- Job: ties together the lower ends of the two upright hook plates by which a 2.2 t saw frame hangs on a telehandler's head.
- Hook plates: S355, 15 mm thick, inner faces 300 mm apart.
- Datum: the rear surface of the 12 mm S355 face plate that closes the front, and the hook plates' lower edge.
- The tie's middle lies 20 mm above that edge and 100 mm behind the face, so its front edge meets the face plate. The hook plates' lower edge runs 258 mm back from the face, to a corner from which the rear edge rises rearward at 45°. These corners are rounded to 60 mm, so the curve begins 233 mm behind the face.
- Load: on a 5° side slope the frame pushes 2.4 kN across, from one hook plate to the other. The head's heel pushes on the plates higher up.
- Outdoors, in stone slurry.
- 5 a year.

The tie has to hold a distance and pass 2.4 kN across, so a flat plate on its edge welds is enough. I laser-cut it from 12 mm S355, which welds to both hook plates without special care, and paint it with the weldment.

It is 300 mm long, the full gap, and 200 mm deep. That depth gives each end a long seam against the hook plates folding sideways, and stops before their rounded corners begin.

A 90 mm hole sits in the middle. The section left beside it is 110 x 12 mm, so the push gives 2400 / 1320 = 1.8 MPa. Strength doesn't set the thickness; weldability beside 12 and 15 mm plates does. There are no bends and no machining.

The part in CadQuery (millimetres):

```python
"""Support tie. The origin is its middle, 100 mm behind the face plate's rear surface and 20 mm above the hook plates' lower edge; x runs across, y to the rear, z up."""

import cadquery as cq

PLATE = 12  # the tie's thickness
SUPPORT_GAP = 300

result = cq.Workplane("XY").box(SUPPORT_GAP, 200, PLATE).faces(">Z").workplane().hole(90)
```
